Disinfectant fog leaves a hospital robot through the middle of its top cap. This part ends the riser pipe there and is the only piece of the fog system that people see.

Take the cap's outer face as the datum. The cap is 3 mm ABS, flat round a 70.4 mm hole. The riser is PVC pipe, 63 mm outside with a 3 mm wall and 485 long. It comes up on the same axis and ends 5 below the datum. It hangs from this part, about 4 N, and is never taken out of it.

A small blower, 38 m³/h at most, drives the fog, which should rise well above the robot. Condensed peroxide solution must run back down the pipe and not into the cap. We need one per robot, 200 a year.

PVC can be cemented to the PVC riser and to the ABS cap, and it stands peroxide. At 200 a year the part is turned from bar, as every surface is round.

A 76 mm flange, 3 thick, lies on the cap and hides the hole's edge. It is cemented to the cap all round, which holds the part and keeps solution that settles outside from running in through the hole. Below it a 70 mm nose, 30 long, goes through the hole with 0.4 of play. The nose holds a socket of 63.3 mm, 25 deep, with a lead-in for the pipe. The socket's shoulder sits 5 below the cap's face, where the riser ends. Its wall is 3.35 mm, and the cement has about 4,900 mm² to hold 4 N.

Above the shoulder the bore narrows from the pipe's 57 to 46 mm. This speeds the fog up by (57 / 46)² = 1.5 for a higher plume. Condensate inside runs down the pipe, as the cemented joint is closed towards the cap.

The model, in FreeCAD:

```python
"""Fog outlet, upside down: z = 0 is the cap's outer face, and z points down into the robot."""

import FreeCAD as App
import Part
from FreeCAD import Vector

RISER_D = 63
SPIGOT_BORE = 46
SPIGOT_FLANGE_T = 3
OUTLET_D, OUTLET_FLANGE, OUTLET_L, OUTLET_SOCKET = 70, 76, 30, (RISER_D + 0.3, 25)


def turned(outline):
    """A half section (r, z) on the XZ plane."""
    points = [Vector(r, 0, z) for r, z in outline]
    return Part.Face(Part.makePolygon(points + points[:1]))


OUTLET_BORE = [(OUTLET_SOCKET[0] + 2, 0), (OUTLET_SOCKET[0], 1), OUTLET_SOCKET, (SPIGOT_BORE, OUTLET_SOCKET[1])]


def spigot(d, length, flange, bore):
    """A flange under z = 0 and a nose above it."""
    outside = [(d / 2 - 1, length), (d / 2, length - 1), (d / 2, 0), (flange / 2, 0), (flange / 2, -SPIGOT_FLANGE_T)]
    inside = [(size / 2, length - depth) for size, depth in bore]
    half = turned([*inside, (SPIGOT_BORE / 2, -SPIGOT_FLANGE_T), *outside[::-1]])
    return half.revolve(Vector(0, 0, 0), Vector(0, 0, 1), 360)


def make_fog_outlet():
    return spigot(OUTLET_D, OUTLET_L, OUTLET_FLANGE, OUTLET_BORE)


result = make_fog_outlet()
Part.show(result)
```
